400,000 a year of the driven wheel between a small motor and the propeller of a toy. It turns at up to 11,600 rpm, dry, and must pass on a stalled motor's 2.9 mN·m.

Datum: the top face of the bush it runs on (flange 3.2 across), z upward on the rotor axis.
- Pinion: 10 teeth, module 0.3, 20°, profile shift +0.35, axis 6.3 away, full teeth from z -0.6 to 3.0. The wheel is laid into mesh from above.
- Well: its wall stands 5.5 from the axis.
- Shaft: 1.46, knurled at its end, pressed in from below until its tip is at z 6.9.
- Propeller: drops on from above. Its socket ends at z 13, there 3.36 across with two flats 2.86 apart, and widens by 0.6° a side toward its mouth at z 2.6. The flats run down to z 8.3.
- Propeller screw: 1.4 x 5, head seated at z 14.

A knock puts 10 N sideways on the propeller at z 16.

Centre distance and pinion fix the teeth: 2 x 6.3/0.3 = 42 in all, less 10, leaves 32. The pinion's shift is +0.35, so this wheel takes -0.35, which makes it 10.0 mm across.

Acetal suits a dry mesh, and moulding suits the number. At stall a tooth bears 2.9/1.5 = 1.9 N over 1.6 mm of full width. At the tooth's tip this acts 0.66 mm above a root 0.445 mm thick, which makes 6 x 1.9 x 0.66/(1.6 x 0.445²) = 24 MPa; acetal yields at about 65. The lower 0.4 mm of the teeth is pointed, so the wheel finds its mesh when laid in.

A 0.4 mm boss runs on the bush and keeps the teeth off it. Above the teeth a long hub rises to z 13, tapering from 3.5 to 3.3 mm. Two flats about 2.8 mm apart drive the propeller, so its screw carries no torque.

The shaft's blind bore is 1.4 mm, 0.06 mm under the knurl, and its floor sets the shaft's depth. A separate 1.1 mm pilot from above takes 4 mm of the screw, point included. The knock puts 91 N·mm on the hub at the shaft's tip, or 23 MPa.

CAD program (CadQuery, mm):

```python
"""Spur gear. Its axis is z; the top face of the bush, the brief's datum, lies at z 30 here."""

import math
import cadquery as cq

WALL = 1
FLOOR = 1.2  # thickness under the gear well
FINE_DRAFT = 0.6  # the hub and its flats
MODULE = 0.3
PRESSURE_ANGLE = 20
GEAR_TEETH = 32
SHIFT = 0.35  # plus on the pinion, minus on the gear
BACKLASH, DEDENDUM = 0.08, 1.35  # the mesh runs with its centres 0.1 nearer or further; mm, modules
GEAR_WIDTH, GEAR_BOSS = 2, 0.4
TOOTH_LEAD = 0.4  # the teeth are pointed at the ends that meet first
SPIGOT_D, SPIGOT_FLATS, FLATS_Z, SPIGOT_TOP = 3.5, 2.8, 38, 43
MOTOR_Z = 28.4  # its front face, against the deck
BUSH_FLANGE_D = 3.2
BUSH_FLANGE = 0.4
SHAFT_L = 16
GEAR_BORE = 1.4
END_PLAY = 0.3  # left when the shaft's tip meets the floor of the gear's bore
DECK_Z = MOTOR_Z + FLOOR  # floor of the gear well
TUBE_L = 8
TUBE_Z = DECK_Z - TUBE_L
GEAR_Z = DECK_Z + BUSH_FLANGE
SHAFT_Z = TUBE_Z - BUSH_FLANGE - END_PLAY
SCREW_L = 5
PILOT_D = 1.1
HUB_SEAT = SPIGOT_TOP + WALL


def lean(height, angle=FINE_DRAFT):
    return abs(height) * math.tan(math.radians(angle))


def turned(*profile):
    """A solid of revolution about z from (radius, height) corners."""
    return cq.Workplane("XZ").polyline(profile).close().revolve(360, (0, 0, 0), (0, 1, 0))


def peg(d, tip, root, draft=FINE_DRAFT):
    """A drafted round of diameter d at height tip, thicker toward height root."""
    return turned((0, tip), (d / 2, tip), (d / 2 + lean(root - tip, draft), root), (0, root))


def bore(d, mouth, end, lead_in=0.2):
    """A parallel hole from height mouth to height end, with a lead-in."""
    inward = math.copysign(lead_in, end - mouth)
    return turned((0, mouth), (d / 2 + lead_in, mouth), (d / 2, mouth + inward), (d / 2, end), (0, end))


def teeth(z, count, shift, addendum=1.0, full=1.0):
    """The outline at height z of an involute wheel with one tooth on +x; full under 1 gives the low, narrow teeth of a pointed end."""
    alpha, pitch_r = math.radians(PRESSURE_ANGLE), MODULE * count / 2
    base_r, tip_r, root_r = pitch_r * math.cos(alpha), pitch_r + MODULE * (addendum + shift), pitch_r - MODULE * (DEDENDUM - shift)
    thick = MODULE * (math.pi / 2 + 2 * shift * math.tan(alpha)) - BACKLASH / 2

    def flank(r, centre, side):
        roll = math.acos(min(base_r / r, 1))
        angle = centre + side * full * (thick / (2 * pitch_r) + math.tan(alpha) - alpha - math.tan(roll) + roll)
        r = root_r + (r - root_r) * full
        return r * math.cos(angle), r * math.sin(angle)

    step = 2 * math.pi / count
    wheel = cq.Workplane("XY", origin=(0, 0, z)).moveTo(*flank(root_r, 0, -1))
    for k in range(count):
        wheel = (
            wheel.threePointArc(flank(pitch_r, k * step, -1), flank(tip_r, k * step, -1))
            .lineTo(*flank(tip_r, k * step, 1))
            .threePointArc(flank(pitch_r, k * step, 1), flank(root_r, k * step, 1))
        )
        if k < count - 1:
            wheel = wheel.lineTo(*flank(root_r, (k + 1) * step, -1))
    return wheel.close()


def spigot():
    """The gear's long hub with its two driving flats, which keep the torque off the screw."""
    flat_y = (SPIGOT_FLATS + 0.1) / 2
    flat = (
        cq.Workplane("YZ")
        .polyline([
            (flat_y, FLATS_Z),
            (SPIGOT_D, FLATS_Z),
            (SPIGOT_D, SPIGOT_TOP),
            (flat_y - lean(SPIGOT_TOP - FLATS_Z), SPIGOT_TOP),
        ])
        .close()
        .extrude(SPIGOT_D, both=True)
    )
    hub = peg(SPIGOT_D - 0.2, SPIGOT_TOP, GEAR_Z + GEAR_BOSS + GEAR_WIDTH)
    return hub.cut(flat).cut(flat.mirror("XZ"))


under = GEAR_Z + GEAR_BOSS
wheel = teeth(under + TOOTH_LEAD, GEAR_TEETH, -SHIFT)
pointed = teeth(under, GEAR_TEETH, -SHIFT, full=0.3)
lead = cq.Workplane(obj=cq.Solid.makeLoft([pointed.val(), wheel.val()], True))

gear = (
    spigot()
    .faces(">Z").edges().chamfer(0.2)
    .union(wheel.extrude(GEAR_WIDTH - TOOTH_LEAD))
    .union(lead)
    .union(peg(BUSH_FLANGE_D, GEAR_Z, GEAR_Z + GEAR_BOSS, 10))  # runs on the upper bush
    # The blind seat of the rotor shaft from below, and the pilot of the propeller's screw from above.
    .cut(bore(GEAR_BORE, GEAR_Z, SHAFT_Z + SHAFT_L))
    .cut(bore(PILOT_D, SPIGOT_TOP, HUB_SEAT - SCREW_L - 0.7))
)

result = gear
```
